Design the long cover on the inner side of a right shin strut, the side that faces the other leg. It belongs to a wearable leg exoskeleton. Datum: the knee axis, x toward the leg from the sliding bar's middle, y forward, z up.

- The strut is 40 mm wide, from z -280 to -98, with its lower corners rounded to a 20 mm radius about y 0, z -266, which leaves a flat end 28.6 mm wide. Its outer face is a 5 mm metal shell at x -8.8, which leaves forward between z -228 and -98. The sliding bar, 22 x 6 mm, comes out of its lower end, and the covers close round it down to z -288.
- Above it a steel neck steps out to x -12.5.
- A knee cap, 68 mm across, turns at the top, and a 22 mm wide thigh bar folds back with it to 120 degrees.
- A removable oval cap, 22 x 60 mm, sits upright on the shell at z -248. Fingers must get hold of it.
- M3 screws come from the leg side at y ±14.6, z -236, through 7.4 mm holes in the shell, and at y ±11, z -45.

It is brushed by cloth and the other leg. 200 a year.

This is a long, thin shape with changing depth and no load, needed 200 times a year. Sintered PA12 suits it, and the cover stands upright in the powder.

Over the shell the wall is 2 mm, so the face lies at x -10.8. Toward the knee it swells to x -19.6 to take in the steel neck and the screw inserts beside it. The top is cut to a 35.2 mm radius, which leaves 1.2 mm round the turning cap, and a further cut behind makes way for the folded thigh bar. A slot in the front edge lets the shell out.

Two 6.8 mm bosses reach through the shell's holes and hold inserts, and two more insert holes stand behind 1.5 mm of wall at the neck. All screws enter from the leg side, so this face stays smooth.

The oval opening is 0.5 mm larger all round than its cap. A shallow dish at its upper end lets a fingertip reach the cap's edge.

The part in build123d (millimetres):

```python
"""Right shin outer cover."""

from functools import cache
from math import cos, radians, sin
from build123d import *

KNEE_X = -16  # the thigh bar stands clear of the wearer's knee
SHIN_TIP = -288
SETTING_PITCH = 12
SHIN_SPARE = 5 * SETTING_PITCH  # the shin stands at its third setting: the knee can be set 474 to 558 high, for wearers of 1.60 to 1.85 m in shoes
FREE = 120
INSERT_D = 4
BOSS_D = 6.8
ROOM, SLIDING = 0.3, 0.5  # from a cover to what is fixed inside it, and to what moves
BAR_W = 22
BAR_T = 6
STRUT_R = 22  # half the width of a covered strut
FRAME_W = 40
FRAME_START = 8
MOUTH_X, FLOOR_X, BACK_X = -3.8, 3.5, 6.3
SHIN_T = 5
COVER_T = 2
SHIN_X = MOUTH_X - SHIN_T
SLIM_X, BULGE_X, COVER_EDGE_R = 8.6, 10, 3.5
TIP_X, TIP_TAPER = 6.5, 19  # the leg's side of a strut tapers toward its tip
RAIL_Y = 14.6
LOCK_Z = 40
OVAL_W = 22
OVAL_L = 60
SHIN_RAIL = dict(face=SHIN_X, spare=SHIN_SPARE, top=190, channel=210, shell=(24, 84, 130, 180), cover=(52,), loop=160, tilt=0)
TANG_W = 21.8
TANG_END = 148
HUB_R, HUB_HALF = 34, 12.5
HEAD_R = 32
FACE_STOCK = 0.25
HEAD_T = BAR_T - 2 * FACE_STOCK
THRUST_T = 1
AXLE_X = KNEE_X + HEAD_T / 2 + THRUST_T + HEAD_T  # the face on which the axle's flange seats
SECTOR_X = AXLE_X + FACE_STOCK - BAR_T
NECK_FACE_X, NECK_BACK_X = -19.6, KNEE_X + HUB_HALF
NECK_SCREWS = [(-11, -45), (11, -45)]
SHIN_LOWER_SIDE = [(20, -228), (27, -209), (45, -192), (66, -178), (84, -163), (100, -158)]  # y, z


def outline(corners):
    """A polygon through corners (u, v) or (u, v, radius)."""
    with BuildSketch() as sketch:
        Polygon(*[corner[:2] for corner in corners], align=None)
        for u, v, *radius in corners:
            if radius:
                fillet(sketch.vertices().sort_by_distance((u, v))[0], radius[0])
    return sketch.sketch


def oblong(u0, u1, v0, v1, *radius):
    return outline([(u0, v0, *radius), (u1, v0, *radius), (u1, v1, *radius), (u0, v1, *radius)])


def discs(d, *centres):
    with BuildSketch() as sketch:
        with Locations(*(centres or [(0, 0)])):
            Circle(d / 2)
    return sketch.sketch


def slot(width, v0, v1, u=0):
    """An upright slot between the centres v0 and v1."""
    with BuildSketch() as sketch:
        with Locations((u, (v0 + v1) / 2)):
            SlotCenterToCenter(v1 - v0, width, rotation=90)
    return sketch.sketch


def across(sketch, x0, x1, mode=Mode.ADD):
    """Extrudes a side view (y, z) from x0 to x1."""
    return extrude(Plane.YZ.offset(x0) * sketch, amount=x1 - x0, dir=(1, 0, 0), mode=mode)


def along(sketch, y0, y1, mode=Mode.ADD):
    """Extrudes an end view (x, z) from y0 to y1."""
    return extrude(Plane.XZ.offset(-y0) * sketch, amount=y1 - y0, dir=(0, 1, 0), mode=mode)


def polar(r, angle):
    """(y, z) at an angle from straight up toward the rear."""
    return -r * sin(radians(angle)), r * cos(radians(angle))


def rails(heights, tip=0):
    return [(way * RAIL_Y, tip + z) for z in heights for way in (-1, 1)]


def skin(side_view, end_view, edge_radius):
    """The outer body of a pair of covers, from its two views, with rounded edges."""
    with BuildPart() as body:
        across(side_view, -40, 40)
        along(end_view, -60, 60, Mode.INTERSECT)
        flanks = [face for face in body.faces() if abs(face.normal_at().X) < 1e-4]
        fillet(ShapeList({edge for face in flanks for edge in face.edges()}).filter_by(Axis.X, reverse=True), edge_radius)
    return body.part


def tongue_outline(top, room=0):
    """Side view of a frame, and of the shell's tongue that closes it."""
    half = FRAME_W / 2 + room
    with BuildSketch() as sketch:
        add(discs(2 * half, (0, STRUT_R)))
        add(oblong(-half, half, STRUT_R, top + room))
        add(oblong(-half, half, 0, FRAME_START - room), mode=Mode.SUBTRACT)
    return sketch.sketch


def oval_outline(room=0):
    return slot(OVAL_W + 2 * room, LOCK_Z - (OVAL_L - OVAL_W) / 2, LOCK_Z + (OVAL_L - OVAL_W) / 2)


def dress_outer_cover(rail, tip):
    """The oval opening with its finger dish, and the bosses that reach through the shell."""
    bosses, face = rails(rail["cover"], tip), rail["face"] - COVER_T
    across(discs(BOSS_D, *bosses), rail["face"], MOUTH_X - 0.1)
    across(discs(INSERT_D, *bosses), face + 1, 0, Mode.SUBTRACT)
    across(Pos(0, tip) * oval_outline(SLIDING), face, 0, Mode.SUBTRACT)
    dish_r, dish_depth = 50, 0.9
    with Locations((face + dish_depth - dish_r, 0, tip + LOCK_Z + OVAL_L / 2 - 3)):
        Sphere(dish_r, rotation=(0, 0, 180), mode=Mode.SUBTRACT)


def strut_tip(rail, tip):
    """The corners (x, z) of a strut's lower end."""
    return [(rail["face"] - COVER_T, tip - 2), (TIP_X, tip - 2), (BULGE_X, tip + TIP_TAPER, 30)]


def hollow_strut(rail, tip):
    across(Pos(0, tip) * tongue_outline(rail["top"], ROOM), rail["face"], BACK_X, Mode.SUBTRACT)
    across(oblong(-BAR_W / 2 - 0.6, BAR_W / 2 + 0.6, tip - 1, tip + STRUT_R), MOUTH_X, FLOOR_X, Mode.SUBTRACT)


def sector_outline(room=0):
    """The head, the neck and the tang that is pinned in the shin frame."""
    r, half, end = HEAD_R + room, TANG_W / 2 + room, SHIN_TIP + TANG_END
    with BuildSketch() as sketch:
        Circle(r)
        add(outline([polar(r, 102), (-20.5 - room, -54, 8), (-half, -63, 6), (-half, end, 2), (half, end, 2), (half, -63, 6), (19.5 + room, -54, 8), (19.5 + room, 0)]))
        fillet(sketch.vertices().sort_by_distance((20, -24))[0], 12)
    return sketch.sketch


@cache
def shin_housing():
    with BuildSketch() as side_view:
        with BuildLine():
            hub = CenterArc((0, 0), HUB_R, -35, 225)
            Spline(hub @ 1, (-24, -90), tangents=(hub % 1, (0, -1)))
            Spline((-24, -90), (-STRUT_R, SHIN_TIP + STRUT_R), tangents=((0, -1), (0, -1)))
            CenterArc((0, SHIN_TIP + STRUT_R), STRUT_R, 180, 180)
            Line((STRUT_R, SHIN_TIP + STRUT_R), (STRUT_R, -38))
            Spline((STRUT_R, -38), hub @ 0, tangents=((0, 1), hub % 0))
        make_face()
    end_view = outline([(NECK_FACE_X, 40), (NECK_FACE_X, -71, 20), (SHIN_X - COVER_T, -97, 20), *strut_tip(SHIN_RAIL, SHIN_TIP),
                        (BULGE_X, -215, 100), (SLIM_X, -185, 100), (SLIM_X, -93, 14), (NECK_BACK_X, -66, 14), (NECK_BACK_X, 40)])
    with BuildPart() as sector_room:
        across(sector_outline(0.5), -20, 20)
        along(outline([(SECTOR_X - 0.2, 40), (SECTOR_X - 0.2, -71), (MOUTH_X, -93), (MOUTH_X, -110), (FLOOR_X + 0.5, -110), (FLOOR_X + 0.5, -89), (SECTOR_X + BAR_T, -65), (SECTOR_X + BAR_T, 40)]), -40, 40, Mode.INTERSECT)
    with BuildPart() as housing:
        add(skin(side_view.sketch, end_view, COVER_EDGE_R))
        hollow_strut(SHIN_RAIL, SHIN_TIP)
        add(sector_room.part, mode=Mode.SUBTRACT)
    return housing.part


def shin_seam():
    """End view of all that lies on the leg's side of the seam between the shin covers."""
    return outline([(SECTOR_X, 40), (SECTOR_X, -70), (MOUTH_X + 1, -93), (MOUTH_X + 1, -300), (20, -300), (20, 40)])


@cache
def make_right_shin_outer_cover():
    with BuildPart() as cover:
        add(shin_housing())
        along(shin_seam(), -40, 40, Mode.SUBTRACT)
        across(discs(2 * HUB_R + 2.4), -30, 0, Mode.SUBTRACT)
        across(Rot(0, 0, FREE) * oblong(-BAR_W / 2 - 2.5, 40, 0, 70), -30, 0, Mode.SUBTRACT)  # the thigh bar folds down to here
        across(oblong(0, 30, SHIN_LOWER_SIDE[0][1], SHIN_TIP + SHIN_RAIL["top"] + 1), SHIN_X, 0, Mode.SUBTRACT)  # the shell leaves here
        across(discs(INSERT_D, *NECK_SCREWS), NECK_FACE_X + 1.5, 0, Mode.SUBTRACT)
        dress_outer_cover(SHIN_RAIL, SHIN_TIP)
    return cover.part


result = make_right_shin_outer_cover()
```
